This gear is the last in a toy's drive, and turns a crank at 65 turns a minute through a slipping clutch. It meshes with a 10-tooth pinion of module 0.5, 16.6 mm away, and the ratio must be 5.6 to 1. The crank passes through it with a 6.2 mm journal. In front of that the crank carries four sprung noses of 2 mm radius, at 60, 120, 240 and 300° and reaching 11.9 mm from the axis, on arms 2.6 mm deep whose outside is at 11.2 mm. The noses must hold up to about 75 mN m and then click on, alike both ways, every 30°. Walls in front and behind leave 4 mm for the gear. It is fitted from behind, over the crank, without a view of the noses. Yearly need: 200,000, running with a little grease.

A ratio of 5.6 needs 56 teeth, a 28 mm pitch circle. That leaves enough room inside to hide the clutch, so the gear becomes a cup and takes no extra length. It is 3.6 mm thick in a 4 mm space.

It is moulded in acetal, which is quiet, wears well and lets the noses slide. At slip the teeth carry 75 / 14 = 5.4 N, about 7 MPa at their roots.

The cup is 2.65 mm deep and 22.8 mm across. Twelve notches, 30° apart, have a radius of 2.05 mm and reach 11.95 mm from the axis, so all four noses drop in together. Some 1.3 mm of wall is left under the teeth.

The mouth is chamfered to a radius of 12.1 mm, wider than the noses. The gear goes on at any angle, and the noses find their notches as it turns.

The floor is only 0.95 mm thick, so its 6.3 mm bore is a short bearing. The seated noses help to keep the gear central.

CAD program (build123d, mm):

```python
"""Output gear. A toothed cup, notched inside for the crank's clutch. Its origin is its front face.
Its mouth is chamfered wider than the noses stand, so it goes on at any angle, and they drop in as it turns."""

import math
from build123d import *

DRAFT = 1.0
PLAY = 0.2  # between moulded pieces that move
LEAD = 0.3
PIN_PLAY = 0.1
MODULE = 0.5
BACKLASH = 0.06
OUTPUT_TEETH = 56
OUTPUT_T = 3.6
STUB = 6.2
SPIDER_T = 2.6
CLUTCH_R = 10.45
CLUTCH_ARM = 1.5
CLUTCH_NOSE, CLUTCH_BITE, CLUTCH_NOTCHES = 2, 0.5, 12  # radius of a nose, and how deep it sits in its notch


def front(y):
    """A sketch plane at depth y, seen from the front: its x and y are the product's x and z."""
    return Plane.XZ.offset(-y)


def rod(x, z, y0, y1, d, draft=0.0):
    """A boss, peg or hole along y, d across at y0, narrowing toward y1."""
    at, long = Plane((x, y0, z), x_dir=(1, 0, 0), z_dir=(0, y1 - y0, 0)), abs(y1 - y0)
    return Solid.make_cone(d / 2, d / 2 - long * math.tan(math.radians(draft)), long, at) if draft else Solid.make_cylinder(d / 2, long, at)


def lead_in(x, z, y, way, d, size=LEAD):
    """The chamfer at the mouth of a hole that goes in from y, toward +y (1) or -y (-1)."""
    return rod(x, z, y - 0.1 * way, y + (size + 0.1) * way, d + 2 * size + 0.2, 45)


def drawn(sketch, y0, y1, draft=DRAFT):
    """An (x, z) sketch drawn out from y0 to y1, narrowing by its draft."""
    face = sketch.faces()[0]
    face = face if face.normal_at().Z > 0 else -face
    solid = Solid.extrude(face, (0, 0, abs(y1 - y0)))
    if draft:
        solid = solid.draft([f for f in solid.faces() if abs(f.normal_at().Z) < 0.5], Plane.XY, draft)
    return (solid.mirror(Plane.XY) if y1 > y0 else solid).moved(front(y0).location)


def gear_face(teeth, turn=0.0):
    """Involute teeth of 20 degrees; one points at the angle turn."""
    pitch = MODULE * teeth / 2
    base, root, tip = pitch * math.cos(math.radians(20)), pitch - 1.25 * MODULE, pitch + MODULE
    involute = lambda r: math.tan(a := math.acos(min(base / r, 1))) - a
    half = lambda r: (math.pi * MODULE / 2 - BACKLASH) / (2 * pitch) + involute(pitch) - involute(r)
    start, edges = max(base, root), []
    for k in range(teeth):
        mid = math.radians(turn) + 2 * math.pi * k / teeth
        at = lambda r, side, mid=mid: Vector(r * math.cos(mid + side * half(r)), r * math.sin(mid + side * half(r)))
        for side in (-1, 1):
            edges.append(Edge.make_three_point_arc(at(start, side), at((start + tip) / 2, side), at(tip, side)))
            if root < start:
                edges.append(Edge.make_line(at(root, side), at(start, side)))
        edges += [Edge.make_line(at(tip, -1), at(tip, 1)), Edge.make_line(at(root, 1), at(root, -1, mid + 2 * math.pi / teeth))]
    return Face(Wire(edges))


CLUTCH_BORE = CLUTCH_R + CLUTCH_ARM / 2 + PLAY  # radius
CLUTCH_NOSE_R = CLUTCH_BORE + CLUTCH_BITE - CLUTCH_NOSE

with BuildPart() as gear:
    add(drawn(gear_face(OUTPUT_TEETH), 0, OUTPUT_T, 0))
    with BuildSketch(front(0)):
        Circle(CLUTCH_BORE)
        with PolarLocations(CLUTCH_NOSE_R, CLUTCH_NOTCHES):
            Circle(CLUTCH_NOSE + 0.05)
    extrude(amount=-SPIDER_T - 0.05, mode=Mode.SUBTRACT)
    add([rod(0, 0, -20, 20, STUB + PIN_PLAY), lead_in(0, 0, 0, 1, 2 * CLUTCH_BORE, CLUTCH_BITE + PLAY)], mode=Mode.SUBTRACT)

result = gear.part
```
